- Lines the hole through which a centrifuge's lid striker enters the steel deck; two per machine, 6,000 a year.
- Datum: deck's top face, on the hole's axis.
- Deck: 1.5 mm sheet, 16 mm hole. It must be fitted from above, without tools.
- Striker: head 11 mm across, with a tapered tip. The lid swings on a hinge 514 mm behind, so the head enters up to 0.9 mm off the axis; hinge play adds 0.5 mm sideways.
- Below the deck, from −3 to −5.5 mm, lies a steel flange with a 19 mm hole.
- Above, the shut lid's nut comes down to 5.8 mm over the deck.
- Thin spills on the deck should not run into the hole. The deck is wiped with 70% ethanol.

The bare 16 mm hole would leave a 2.5 mm gap round the striker's head, and a spill on the deck could run straight in. A soft ring narrows the gap and covers the sheet's edge, and EPDM withstands ethanol. It is moulded in one piece.

The bore is 13 mm, 1 mm clear of the striker's head all round. That covers the 0.9 mm by which the swinging lid brings it in off centre. With the hinge play added, the head may just brush the rubber, which does no harm. The top of the bore opens to 15 mm as a lead-in.

A 1.5 mm groove holds the deck's edge. Below it a barb 17.6 mm across catches under the sheet. It tapers to 16 mm at the bottom, so a thumb can push it through the hole, and it still passes inside the 19 mm hole beneath.

The collar above is 22 mm across and 2 mm high. It keeps a thin film of liquid out and stays 3.8 mm below the lid's nut.

The part in FreeCAD (millimetres):

```python
"""Deck bush."""

import math

import FreeCAD as App
import Part
from FreeCAD import Vector

SKIN_T = 1.5
BUSH_D = 16


def turned(*corners):
    """A solid of revolution about z through corners (r, z) or (r, z, radius).

    A radius rounds a square corner between an upright side and a level top,
    on the outside of the profile.
    """
    points = []
    arcs = []
    for c in corners:
        if len(c) == 3:
            u, v, radius = c
            start = Vector(u, 0, v - radius)
            end = Vector(u - radius, 0, v)
            d = radius * (1 - math.sqrt(0.5))
            arcs.append((start, Vector(u - d, 0, v - d), end))
            points += [start, end]
        else:
            points.append(Vector(c[0], 0, c[1]))

    edges = []
    for a, b in zip(points, points[1:] + points[:1]):
        middle = [m for start, m, end in arcs if start is a and end is b]
        if middle:
            edges.append(Part.Arc(a, middle[0], b).toShape())
        else:
            edges.append(Part.LineSegment(a, b).toShape())
    face = Part.Face(Part.Wire(edges))
    return face.revolve(Vector(0, 0, 0), Vector(0, 0, 1), 360)


r = BUSH_D / 2

result = turned((6.5, -3.5), (r, -3.5), (r + 0.8, -2.2), (r + 0.8, -SKIN_T), (r, -SKIN_T), (r, 0), (11, 0), (11, 2, 1.5), (7.5, 2), (6.5, 1))
Part.show(result)
```
